Under a robot arm's hollow pedestal we need a floor that also carries a small laser scanner, hanging down. Datum: the arm's vertical axis, x forward.

- Above: a platform with a 90 mm hole and M4 threads on an 84 mm square.
- Around it: six M6 screw heads, 10 mm across, evenly spaced on a 142 mm circle, the first at 30° from x. Cross bars have their inner faces at x = ±67.5.
- Scanner: 0.37 kg, 60 × 60 mm, with four M3 threads on a 40 mm square. Its centre is at x = −14.
- Cables: one M20 gland at x = 32, with a round 24 mm nut inside and a 25 mm hexagon outside.

Water that gets into the pedestal must run out. Spray comes from the wheels. Two a year.

Everything here attaches to one level face, so I use a flat plate: 3 mm of 5052, laser-cut and painted.

The outline is 104 mm square with 6 mm corners. That overlaps the 90 mm hole by 7 mm at the middle of each side and holds the M4 screws in the corners. The nearest M6 heads begin 56.5 mm from the axis in x, so 4.5 mm remains to the plate's edge.

The gland's hole is 20.3 mm. Its nut reaches 44 mm from the axis and just fits inside the platform's 45 mm radius. Below, its hexagon clears the scanner's side.

Two 5 mm drain holes sit at y = ±39. There they open inside the platform's hole but outside the scanner's body, which ends at y = ±30, so water drips past the scanner. They also let the pedestal breathe. The scanner's screws pass 3.4 mm holes from above, before the plate goes up.

CAD program (build123d, mm):

```python
"""Rear scanner plate. It shuts the pedestal's foot, and two holes drain and air that. The scanner hangs from it."""

import math
from build123d import *

MOUNT_T = 3
PANEL_PLAY = 0.3
FLOOR_PLATE, FLOOR_SCREWS, ARM_GLAND, ARM_GLAND_X, REAR_SCANNER_X = 104, 84, 20, 32, -14  # under the pedestal
DRAINS, DRAIN_D = [(0, -39), (0, 39)], 5  # in the floor plate
CLEAR = {2.5: 2.9, 3: 3.4, 4: 4.5, 5: 5.5, 6: 6.6, 8: 9}
DOWN = (Align.CENTER, Align.CENTER, Align.MAX)
CUT = Mode.SUBTRACT


def grid(length, width, x=0, y=0):
    return [(x + i * length / 2, y + k * width / 2) for i in (-1, 1) for k in (-1, 1)]


def rounded(points, plane=Plane.XY):
    """The sketch of a polygon; a third number is that corner's radius."""
    face = Face(Wire.make_polygon([p[:2] for p in points]))
    for p in points:
        if len(p) == 3:
            face = face.fillet_2d(p[2], [min(face.vertices(), key=lambda v: math.dist((v.X, v.Y), p[:2]))])
    return plane * (face if face.normal_at().Z > 0 else -face)


def top(z):
    return Plane.XY.offset(z)


def holes(face, points, d, depth):
    with Locations(*[Location(face) * Pos(*p) for p in points]):
        Cylinder(d / 2, depth, align=DOWN, mode=CUT)


def block(x, y, z, r=0, mode=Mode.ADD):
    """A box between pairs of coordinates, its upright edges rounded by r."""
    corners = [(x[0], y[0]), (x[1], y[0]), (x[1], y[1]), (x[0], y[1])]
    extrude(rounded([(*c, r) if r else c for c in corners], top(z[0])), z[1] - z[0], mode=mode)


def both(half):
    return -half, half


def make_plate(x, y, t, bolts, d=CLEAR[5], r=3):
    with BuildPart() as plate:
        block(x, y, (0, t), r)
        if bolts:
            holes(top(t), bolts, d, t)
    return plate.part


FLOOR_BOLTS, REAR_SCANNER_FEET = grid(FLOOR_SCREWS, FLOOR_SCREWS), grid(40, 40, REAR_SCANNER_X)

with BuildPart() as plate:
    add(make_plate(both(FLOOR_PLATE / 2), both(FLOOR_PLATE / 2), MOUNT_T, FLOOR_BOLTS, CLEAR[4], 6))
    holes(top(MOUNT_T), REAR_SCANNER_FEET, CLEAR[3], MOUNT_T)
    holes(top(MOUNT_T), [(ARM_GLAND_X, 0)], ARM_GLAND + PANEL_PLAY, MOUNT_T)
    holes(top(MOUNT_T), DRAINS, DRAIN_D, MOUNT_T)

result = plate.part
```
